- Job: a bright band between the two wooden halves of a coffee maker's handle. It also passes the clamping force from one half to the other.
- Datum: the rod's axis, where it crosses the ring's middle plane. The rod is 8 mm in diameter.
- The wooden faces are parallel, 7.5 mm apart and tilted 15 degrees from square to the rod. Each is 28.4 mm across at the middle, with an 8.2 mm bore.
- Load: 1 kN along the rod, permanently.
- It is touched at every pour, by wet hands, and should have no edge standing out enough to feel sharp.
- 50,000 a year.

This is a visible part with two slanted faces, wanted in tens of thousands, so I die-cast it in zinc, tumble it to blunt its edges and plate it with chrome. Turning would need a second, tilted setup for the slants.

The die opens along the rod and parts on the slanted underside. Outside and bore have 1 degree of draft.

A solid ring would be a thick lump that cools slowly and sinks at the surface. It is cored from below instead, leaving a 2 mm top and walls of 2 to 2.5 mm at rim and bore. The lower wooden face hides the opening. The two walls still offer the wood about 220 mm², so 1 kN presses on it with some 4.5 MPa.

The rim is up to 14.7 mm in radius. It stands 0.3 to 0.6 mm proud of the wood, so small differences in turning don't show as a step the wrong way.

The part in CadQuery (millimetres):

```python
"""Trim ring."""

import math

import cadquery as cq

CAST_FILLET = 0.8
ROD_HOLE = 8.2
SLANT = 15
RING_R, RING_T = 14.7, 7.5
RING_WALL = 2  # cored from below
SLANTED = cq.Plane.XY().rotated((0, -SLANT, 0))

middle, width, height = (RING_R + ROD_HOLE / 2) / 2, RING_R - ROD_HOLE / 2, 2 * RING_T + 2


def drafted_ring(width, angle):
    """Ring about Z with a trapezoid section, narrower at the top."""
    inset = height / math.tan(math.radians(angle))
    return (
        cq.Workplane("XZ")
        .polyline(
            [
                (middle - width / 2, -height / 2),
                (middle + width / 2, -height / 2),
                (middle + width / 2 - inset, height / 2),
                (middle - width / 2 + inset, height / 2),
            ]
        )
        .close()
        .revolve(360, (0, 0, 0), (0, 1, 0))
    )


below_roof = (
    cq.Workplane(SLANTED)
    .workplane(offset=RING_T / 2 - RING_WALL)
    .rect(4 * RING_R, 4 * RING_R)
    .extrude(-4 * RING_R)
)
hollow = (
    drafted_ring(width - 2 * RING_WALL, 87)
    .intersect(below_roof)
    .faces(">Z")
    .edges()
    .fillet(CAST_FILLET)
)

slab = cq.Workplane(SLANTED).box(4 * RING_R, 4 * RING_R, RING_T)
ring = drafted_ring(width, 89).intersect(slab).cut(hollow)

result = ring
```
